A 14 mm round bar keeps loose lines away from each side thruster of an underwater vehicle. Its front is fixed to the hull and its rear end has to be held on the thruster's pod, which belongs to the removable tail. So the joint must come undone with a hand tool.

The pod is a cylinder of 113 mm radius. The bar touches it from below and runs parallel to its axis, ending 335 mm ahead of the pod's aft face. Two M5 threads in the pod, 11 deep, lie 352 ahead of that face and 14 mm to each side of the bar's centre. A dragging line can pull the bar with 200 N in any direction. Sea water, and knocks on deck. Twelve a year.

The clamp has to squeeze the bar, not just sit over it. So I mill a bridge from 6061 bar with a slot 14.2 mm wide but only 12 deep. Over the 14 mm bar it stands 2 to 4 mm clear of the round pod, and the two M5 screws pull it down on the bar.

The block is 42 × 20 × 18 mm. That leaves 6 mm of metal over the bar and about 4 mm on each side of the 5.5 mm screw holes. With 200 N pulling the bar away from the pod, the bridge bends over the 28 mm between screws: 200 × 28 / 4 = 1,400 N·mm on 20 × 6² / 6 = 120 mm³, or 12 MPa. The screws' preload comes on top, and it is the greater load: the legs stand clear of the pod, so each screw bends the bridge over the 14 mm to the bar's centre. At the usual 4 N·m an M5 screw pulls with about 4 kN, which makes 4,000 × 14 / 120 = 467 MPa, and 6061-T6 yields at about 275 MPa. So the screws are tightened to 1 N·m only, and go in with threadlocker. That gives about 1 kN each and 117 MPa, or 128 MPa with the line's pull. The 2 kN on the bar still hold 300 N sideways at a friction of 0.15.

Straight cuts suit twelve a year, and one piece fits either pod.

The model, in build123d:

```python
"""Guard clamp. z = 0 is the face toward the pod, 2 mm under its lowest line; Z points down, away from the pod, and Y lies along the bar."""

from build123d import *

CLEAR = {3: 3.4, 4: 4.5, 5: 5.5, 6: 6.6, 8: 9, 10: 11, 12: 13.5}
GUARD_D = 14
GUARD_SCREW_X, GUARD_GAP, GUARD_CLAMP_HIGH = 14, 2, 18
DOWN, UP = (Align.CENTER, Align.CENTER, Align.MAX), (Align.CENTER, Align.CENTER, Align.MIN)


def hole(d, depth):
    """A hole toward -Z from each current location, so here toward the pod."""
    Cylinder(d / 2, depth, align=DOWN, mode=Mode.SUBTRACT)


with BuildPart() as part:
    Box(2 * GUARD_SCREW_X + 14, 20, GUARD_CLAMP_HIGH, align=UP)
    Box(GUARD_D + 0.2, 20, GUARD_D - GUARD_GAP, align=UP, mode=Mode.SUBTRACT)
    with Locations((-GUARD_SCREW_X, 0, GUARD_CLAMP_HIGH), (GUARD_SCREW_X, 0, GUARD_CLAMP_HIGH)):
        hole(CLEAR[5], GUARD_CLAMP_HIGH)

result = part.part
```
